- Closes a service opening in the white ABS wall at the back of a robot's lidar slot. A technician takes it off with a hand tool, again and again.
- Datum: midpoint between two brass M3 inserts in the wall, 74 mm apart and level, 3 mm deep.
- Opening: up to 13 mm above the datum, 56 mm wide at its top and about 60 mm wide 19 mm below the datum; it runs out at the wall's lower edge.
- The slot is 42 mm high, with its floor 21 mm below the datum.
- The lidar looks along this wall at a shallow angle, so little may stand proud.
- Indoors, wiped with cleaning agents; no load but a hand.
- 4,000 a year.

The opening and the two inserts ask for little more than a flat plate, but it is in view and should match the shell. So it is moulded in the same white ABS, from a simple flat mould with an edge gate.

It measures 86 x 41 mm. That leaves 0.5 mm to the slot's floor and ceiling and covers the opening by 7.5 mm at the top and 13 mm at the sides. At the bottom the opening runs out at the wall's lower edge, so the cover has to reach almost to the floor: at 38 mm high it would leave a slit 2 mm high and about 60 mm wide, and a wet cloth could push cleaning agent through. The 0.5 mm that remains keeps the cloth out, but not liquid that stands on the floor. The thickness is 2 mm, to keep out of the lidar's view. An M3 x 5 screw then reaches 3 mm into the insert, its full depth.

The edges taper 3 degrees for release, and the corners have a 2 mm radius. Two 3.4 mm holes give the screws some play for shrinkage. There are no clips: brass threads stand repeated opening better than plastic hooks.

The part in CadQuery (millimetres):

```python
"""Service cover."""

import cadquery as cq

CLEAR = {2.9: 3.2, 3: 3.4, 3.5: 4.0, 4: 4.5, 4.2: 4.8, 5: 5.5, 6: 6.6}  # clearance holes
SERVICE_L = 86
SERVICE_H = 41  # ends 0.5 short of the slot's floor and ceiling
SERVICE_T = 2
SERVICE_PITCH = 74

cover = (
    cq.Workplane("XY")
    .placeSketch(cq.Sketch().rect(SERVICE_L, SERVICE_H).vertices().fillet(2))
    .extrude(SERVICE_T, taper=3)
    .faces(">Z")
    .workplane()
    .rarray(SERVICE_PITCH, 1, 2, 1)
    .hole(CLEAR[3])
)

result = cover
```
